At the nose of a tracked mower, a cross member ties the two side plates and carries the front of the hood.

Datum: the line of the hood's two fixing threads, x rearward, z from the ground.

- Side plates: inner faces 750 mm apart, about 40 mm deep here, from z 240 to 280.
- Hood: a steel strip rests on the member at z 276, with M6 threads at 100 mm either side of the middle. They can be reached only from below.
- The hood's front sheet lies 10.8 mm ahead of the datum at z 241, and further away higher up.
- The raised cutter deck's curtain bar comes to 12.9 mm behind the datum.
- Load: 175 N down at each thread over a bump.
- Outdoor use, 300 a year.

There is only about 24 mm between the hood's sheet and the raised curtain bar, but 40 mm of height on the side plates. So the member is a rectangular tube set upright, 20 mm deep and 35 mm high, with a 2 mm wall. It is S235, sawn to 750 mm, drilled, welded between the plates and powder-coated.

The hood's screws come from below. The upper wall has 6.6 mm holes for M6; the lower wall has 12 mm holes in line, through which the 10 mm heads pass. The heads then clamp the upper wall alone and don't crush the tube.

The holes are the weakest place. With 175 N at each, 275 mm from the plates, the moment is 48 N m. About 1,100 mm³ of section modulus is left there, so the stress is some 44 MPa.

The part in CadQuery (millimetres):

```python
"""Front tube. Here x points up, y to the rear and z along the tube; the origin is in its middle, at the brief's z 258.5."""

import cadquery as cq

CLEAR = {3: 3.4, 4: 4.5, 5: 5.5, 6: 6.6, 8: 9, 10: 11, 12: 13.5}  # ISO 273 clearance holes
PLATE_Y = 375
RAIL_WALL = 2
FRONT_TUBE_W = 20
FRONT_TUBE_H = 35
NOSE_SCREW_YS = (-100, 100)
NOSE_ACCESS = 12


def holes(plane, d, *centres, depth=12):
    """Round holes through the sheet that lies on that workplane, as a tool to cut with."""
    return plane.pushPoints(centres).circle(d / 2).extrude(depth, both=True)


def box_tube(w, h, wall, length):
    """A length of hollow section along z, centred on the origin."""
    bore = cq.Workplane("XY").box(w - 2 * wall, h - 2 * wall, length)
    return cq.Workplane("XY").box(w, h, length).edges("|Z").fillet(wall).cut(bore)


tube = box_tube(FRONT_TUBE_H, FRONT_TUBE_W, RAIL_WALL, 2 * PLATE_Y)
for side, d in ((1, CLEAR[6]), (-1, NOSE_ACCESS)):  # the screws' heads pass the lower wall
    wall_plane = cq.Workplane("YZ").workplane(offset=side * FRONT_TUBE_H / 2)
    tube = tube.cut(holes(wall_plane, d, *[(0, y) for y in NOSE_SCREW_YS], depth=5))

result = tube
```
